- Joins a long vacuum gripper to a robot's tool flange.
- Datum: the flange's face and axis. The flange is 160 mm across, with an 80 H7 pilot recess, six M10 threads on a 125 mm circle (the first 30° from the x axis) and a 10 mm dowel at x = 62.5 mm.
- Gripper: two parallel beams of 40 mm wide slot profile, along x, centred at y = ±180 mm. The slots face the plate. An M8 slot nut's thread lies 3.3 to 10.9 mm below the beam's surface.
- Load: 130 kg in all, which pulls with up to 12 kN in a hard stop, and 1,000 N m of twist at peak about the flange's axis.
- The gripper must come back to the same place after removal.
- Made 400 times a year, and part of the payload, so keep it light.

A hard stop puts 12 kN on the plate, half of it at each beam. From the flange's screws to a beam is about 118 mm, so the plate bends with 710 N m. In 16 mm of 6061, 260 mm wide and less one screw hole, that gives about 67 MPa. The thickness is there for stiffness under a long gripper.

At 260 × 400 mm the plate covers both beams' full width. Three screws per beam, 105 mm apart, share the twist at about 0.85 kN each, which friction holds.

Their holes have 2 mm spot faces. An M8 × 25 then reaches 11 mm into the beam and fills the nut's whole thread.

An 80 mm bore runs through the middle. A ring pressed into it can centre the plate in the flange's recess, and the dowel hole sets the angle, so the gripper returns to its place. All holes and the outline are milled from plate, with the edges broken by 0.4 mm.

CAD program (build123d, mm):

```python
"""Adapter plate."""

import math
from typing import NamedTuple
from build123d import *

class Hub(NamedTuple):
    """A round part of an outline. An outline runs anticlockwise through hubs and corners (x, y) or (x, y, radius)."""
    x: float
    y: float
    r: float


class Feature(NamedTuple):
    """Machined features, entered from one side at points of the finished face."""
    kind: str  # face or flat (depth is the stock above it), recess, seat, bore, mouth, edge (the chamfer round a boss), groove, hole, sink, dowel, tap, trough (a ring outside cored), or a notch from point to point
    side: str  # or a direction, for a slanted hole
    points: list
    d: float
    depth: float
    cored: float = 0  # diameter that is open beforehand


def polar(length, angle, start=(0, 0)):
    return (start[0] + length * math.cos(math.radians(angle)), start[1] + length * math.sin(math.radians(angle)))


def ring(circle, count, z=0, centre=(0, 0), first=None):
    """Points on a bolt circle; the first lies half a pitch from the x axis."""
    first = 180 / count if first is None else first
    return [(*polar(circle / 2, first + 360 * k / count, centre), z) for k in range(count)]


def grid(xs, ys, z=0):
    return [(x, y, z) for x in xs for y in ys]


def both(size):
    return (-size, size)


WRIST_DROP = 232
DRAFT = 2
LEAD_IN = 1
EDGE_BREAK, PLATE_CORNER = 0.4, 1  # of the milled plates
G_EIGHTH, G_QUARTER, G_HALF = 9.728, 13.157, 20.955  # ISO 228 pipe threads
PITCH = {3: 0.5, 4: 0.7, 5: 0.8, 6: 1, 8: 1.25, 10: 1.5, 12: 1.75, 16: 2, 20: 2.5, 24: 3, G_EIGHTH: 0.907, G_QUARTER: 1.337, G_HALF: 1.814}
CLEAR = {3: 3.4, 4: 4.5, 5: 5.5, 6: 6.6, 8: 9, 10: 11, 12: 13.5, 16: 17.5, 24: 26}
SIDES = {"+X": (1, 0, 0), "-X": (-1, 0, 0), "+Y": (0, 1, 0), "-Y": (0, -1, 0), "+Z": (0, 0, 1), "-Z": (0, 0, -1)}
WRIST_CARRIER = -188  # height of the flange's back from the robot's wrist pivot; the flange's face lies WRIST_DROP below that pivot
FLANGE = WRIST_DROP + WRIST_CARRIER
FLANGE_RING = (125, 6)
FLANGE_PILOT = 80
ADAPTER = (260, 400, 16)
ADAPTER_RECESS = 2
BEAM_Y = 180
ADAPTER_SCREWS = grid((-105, 0, 105), both(BEAM_Y))


def bends(outline):
    """Centre, radius (negative where hollow) and the headings in and out of each bend of an outline."""
    runs = []
    for a, b in zip(outline, outline[1:] + outline[:1]):
        grow = getattr(b, "r", 0) - getattr(a, "r", 0)
        span = math.dist(a[:2], b[:2])
        runs.append((math.atan2(b[1] - a[1], b[0] - a[0]) - math.asin(grow / span), math.sqrt(span**2 - grow**2)))
    for node, (come, before), (go, after) in zip(outline, runs[-1:] + runs, runs):
        if isinstance(node, Hub):
            yield node[:2], node.r, come, come + (go - come) % math.tau
            continue
        turn = (go - come + math.pi) % math.tau - math.pi
        lean = math.tan(abs(turn) / 2)
        radius = math.copysign(min([0.48 * min(before, after) / lean, *node[2:]]), turn)
        start = polar(-abs(radius) * lean, math.degrees(come), node)
        yield polar(radius, math.degrees(come) + 90, start), radius, come, come + turn


def arcs(outline, inset=0):
    """Start, middle and end of each bend."""
    return [[polar(radius - inset, math.degrees(heading) - 90, centre) for heading in (come, (come + go) / 2, go)] for centre, radius, come, go in bends(outline)]


def contour(outline, inset=0):
    """The face inside an outline of tangent arcs and lines."""
    if len(outline) == 1:
        return Face(Wire.make_circle(outline[0].r - inset, Plane((*outline[0][:2], 0))))
    corners = arcs(outline, inset)
    edges = [edge for arc, following in zip(corners, corners[1:] + corners) for edge in (Edge.make_three_point_arc(*arc), Edge.make_line(arc[2], following[0]))]
    return Face(Wire(edges))


def boss(outline, foot, top, edge=0, draft=DRAFT, inset=0, on=Plane.XY):
    """An outline raised from foot to top with draft, its top edge rounded."""
    with BuildPart() as lump:
        for height, lean in ((foot, 0), (top, abs(top - foot) * math.tan(math.radians(draft)))):
            with BuildSketch(on.offset(height)):
                add(contour(outline, inset + lean))
        loft(ruled=True)
        if edge:
            fillet(lump.faces().sort_by(Axis(on.origin, on.z_dir * (top - foot)))[-1].edges(), edge)
    return lump.part


def turned(profile, edge=0):
    """A (radius, z) profile revolved about z."""
    with BuildPart() as body:
        with BuildSketch(Plane.XZ) as section:
            with BuildLine():
                Polyline(*profile, close=True)
            make_face()
            if edge:
                fillet([corner for corner in section.vertices() if corner.X > 0], edge)
        revolve(axis=Axis.Z)
    return body.part


def machine(features):
    """Cuts features from the part being built."""
    for kind, side, points, d, depth, cored in features:
        r = d / 2
        if kind == "notch":
            start, end = map(Vector, points)
            add(boss([Hub(0, 0, r), Hub((end - start).length, 0, r)], 2, -depth, draft=0, on=Plane(start, end - start, SIDES[side])), mode=Mode.SUBTRACT)
            continue
        if kind in ("face", "flat"):
            wall = [(r, depth + 1), (r, 0)]
        elif kind == "groove":
            wall = [(r, 0), (r, -depth)]
        elif kind == "sink":
            wall = [(r, 1), (r, -depth), (1, -depth - (r - 1) / math.tan(math.radians(59)))]
        elif kind == "tap":
            core = r - PITCH[d] / 2
            wall = [(r, 1), (r, -depth), (core, -depth), (core, -depth - 3 * PITCH[d])]
        elif kind == "mouth":
            wall = [(r + LEAD_IN, 0), (r - LEAD_IN, -2 * LEAD_IN)]
        elif kind == "edge":
            wall = [(r - depth, 0), (r + depth, -2 * depth)]
        elif kind in ("seat", "bore"):
            wall = [(r + LEAD_IN, 0), (r, -LEAD_IN), (r, -depth)]
        else:
            wall = [(r, 1), (r, -depth)]
        back = {"trough": cored / 2, "edge": r + 2 * depth}.get(kind, 0)
        cutter = turned([(back, wall[0][1]), *wall, (back, wall[-1][1])])
        add([Plane(point, z_dir=SIDES.get(side, side)).location * cutter for point in points], mode=Mode.SUBTRACT)


FLANGE_DOWEL = (FLANGE_RING[0] / 2, 0, -FLANGE)


def through(points, d, thickness):
    return Feature("hole", "+Z", [(*p[:2], 0) for p in points], d, thickness + 1)


ADAPTER_FEATURES = [through(ADAPTER_SCREWS, CLEAR[8], ADAPTER[2]), through(ring(*FLANGE_RING), CLEAR[10], ADAPTER[2]), Feature("bore", "+Z", [(0, 0, 0)], FLANGE_PILOT, ADAPTER[2]),
                    Feature("dowel", "+Z", [(*FLANGE_DOWEL[:2], 0)], 10, ADAPTER[2] + 1), Feature("recess", "+Z", ADAPTER_SCREWS, 15, ADAPTER_RECESS)]
size = ADAPTER
features = ADAPTER_FEATURES

with BuildPart() as piece:
    with BuildSketch():
        RectangleRounded(*size[:2], PLATE_CORNER)
    extrude(amount=-size[2])
    chamfer(piece.edges().filter_by(Plane.XY), EDGE_BREAK)
    machine(features)

result = piece.part
```
